- One sheet of a servo motor's rotor core, 45 mm long; 89 of these and a special last sheet form the pack. Datum: the shaft's axis.
- Shaft: 22.04 mm, pressed in.
- Magnets: ten round the core, each 10.2 wide and 3 thick with a flat back. A 0.25 mm band over them ends at 42 mm diameter.
- The sheets must leave the press as one pack.
- Each pole carries about 0.37 mWb. Peak torque is 7.16 N m, top speed 5000 rpm.
- Inertia should be low.
- 4.45 million sheets a year.

Working inward from 42 mm, the band and the magnets put their flat seats 17.75 mm from the axis. The sheet is therefore a ten-sided ring with a 22 mm bore.

Between the seats, ribs rise to 38.8 mm diameter. They stand about 0.95 mm up the magnets' sides and keep them from creeping round; the slots are 10.3 mm wide for easy fitting.

Half a pole's flux crosses 6.75 × 45 mm of steel, only 0.6 T. That leaves room for ten 3 mm holes to save inertia. They lie on the pole centres, where little flux runs round the ring.

I stamp it from 0.5 mm M400-50A. Five half-sheared pegs, 1.5 mm wide and 0.25 mm high, lock each sheet into the next inside the die, so nobody handles loose sheets.

CAD program (CadQuery, mm):

```python
"""Rotor lamination."""

from math import cos, radians, sin
import cadquery as cq

SHEET = 0.5
LOCK_D = 1.5
LOCK_H = 0.25
POLES = 10
ROTOR_OD = 42
BAND_T = 0.25
MAGNET_T = 3
MAGNET_W = 10.2
MAGNET_PLAY = 0.1
CORE_FLAT = ROTOR_OD / 2 - BAND_T - MAGNET_T
CORE_OD, CORE_BORE, LIGHTENING_ON, LIGHTENING_D = 38.8, 22, 14.2, 3


def polar(r, angle):
    return r * cos(radians(angle)), r * sin(radians(angle))


ROTOR_LOCKS = [polar(LIGHTENING_ON, (k + 0.5) * 360 / POLES) for k in range(0, POLES, 2)]

magnets = (
    cq.Workplane("XY")
    .polarArray(CORE_FLAT + MAGNET_T / 2, 0, 360, POLES)
    .rect(MAGNET_T, MAGNET_W + MAGNET_PLAY)
    .extrude(SHEET)
)

locks = cq.Workplane("XY").pushPoints(ROTOR_LOCKS).circle(LOCK_D / 2).extrude(LOCK_H)

sheet = (
    cq.Workplane("XY")
    .circle(CORE_OD / 2)
    .circle(CORE_BORE / 2)
    .polarArray(LIGHTENING_ON, 0, 360, POLES)
    .circle(LIGHTENING_D / 2)
    .extrude(SHEET)
    .cut(magnets)
    .union(locks.translate((0, 0, SHEET)))
    .cut(locks)
)

result = sheet
```
